A small floor cleaner drives on two wheels of 65 mm rolling diameter and needs their tyres, 200,000 a year. The tyre sits on an ABS rim 56 mm in diameter and 20 mm wide, with a ring rib 2 mm wide and 0.8 mm high round its middle. A fixed wall stands 1 mm beyond one edge of the rim, and a hood leaves a radius of 34 mm round the axle. Each tyre carries 11 N and passes on 0.4 N m at peak. It must grip smooth floors and short carpet without marking, and pull itself over a square 10 mm sill with no push from behind.

The sill decides the tread. At 10 mm the contact slopes so steeply that a smooth tyre would need a friction of 23.5 / 22.5 = 1.04. Blocks that can hook the edge are needed.

I mould TPE directly over the rim. It bonds to ABS, and the rib keys it against creeping sideways. The tyre is 4.5 mm thick.

There are 18 blocks, parted by grooves 4.2 mm wide and 2 mm deep that run straight across the tyre. Two rows offset by half a pitch would run more smoothly, but they miss the sill: half a pitch is 5.7 mm, more than a groove's width, so a straight edge met squarely always lies on a full-height block of one row, and the tyre still needs a friction of about 1.04. Into a groove that runs through, the edge sinks the full 2 mm, as a square edge that deep takes up only 4.0 mm at the groove's mouth. The blocks then hook it, while on a flat floor the wheel dips less than 0.1 mm at each groove. At least 1.7 mm of TPE stays under the grooves, over the rib.

The grooves run out at the tyre's side faces and widen slightly toward them. The mould can therefore part round the tyre's middle and open along the axle without slides. A slight crown and bevelled shoulders ease turning on the spot.

The part in CadQuery (millimetres):

```python
"""Tyre. Its blocks are parted by grooves straight across, into which a sill's edge drops.

The axle is the z axis, and z = 0 is the face of the fixed wall; the tyre lies from z = -21 to -1.
"""

import math

import cadquery as cq

WHEEL_D = 65.0
TYRE_WIDTH = 20.0
TRACK = 196.0
TREAD_BLOCKS = 18
TREAD_DEEP = 2.0
ARM_Y = 109.0
RIM_RADIUS = 28.0
WHEEL_Z = TRACK / 2 - ARM_Y


def rim_section():
    """The rim's outside, from the inner to the outer face, with the rib that keys the tyre."""
    half = TYRE_WIDTH / 2
    return [
        (RIM_RADIUS - 0.15, WHEEL_Z - half),
        (RIM_RADIUS, WHEEL_Z - 1),
        (RIM_RADIUS + 0.8, WHEEL_Z - 1),
        (RIM_RADIUS + 0.8, WHEEL_Z + 1),
        (RIM_RADIUS, WHEEL_Z + 1),
        (RIM_RADIUS - 0.15, WHEEL_Z + half),
    ]


radius, half, step = WHEEL_D / 2, TYRE_WIDTH / 2, 360 / TREAD_BLOCKS

tyre = (
    cq.Workplane("XZ")
    .polyline(
        rim_section()
        + [
            (radius - 1.2, WHEEL_Z + half),
            (radius - 0.25, WHEEL_Z + half - 1.2),
            (radius, WHEEL_Z),
            (radius - 0.25, WHEEL_Z - half + 1.2),
            (radius - 1.2, WHEEL_Z - half),
        ]
    )
    .close()
    .revolve(360, (0, 0, 0), (0, 1, 0))
)

# each groove widens from the middle, where the mould parts, to both side faces
reach = half + 1
flare = reach * math.tan(math.radians(1.5))
floor = radius - TREAD_DEEP

groove_walls = (
    cq.Workplane("YZ")
    .polyline(
        [
            (-2.1 - flare, WHEEL_Z - reach),
            (2.1 + flare, WHEEL_Z - reach),
            (2.1, WHEEL_Z),
            (2.1 + flare, WHEEL_Z + reach),
            (-2.1 - flare, WHEEL_Z + reach),
            (-2.1, WHEEL_Z),
        ]
    )
    .close()
    .extrude(radius + 2)
)
groove = (
    cq.Workplane("XZ")
    .polyline(
        [
            (radius + 2, WHEEL_Z - reach),
            (radius + 2, WHEEL_Z + reach),
            (floor - flare, WHEEL_Z + reach),
            (floor, WHEEL_Z),
            (floor - flare, WHEEL_Z - reach),
        ]
    )
    .close()
    .extrude(5, both=True)
    .intersect(groove_walls)
)

for k in range(TREAD_BLOCKS):
    tyre = tyre.cut(groove.rotate((0, 0, 0), (0, 0, 1), step * k))

result = tyre
```
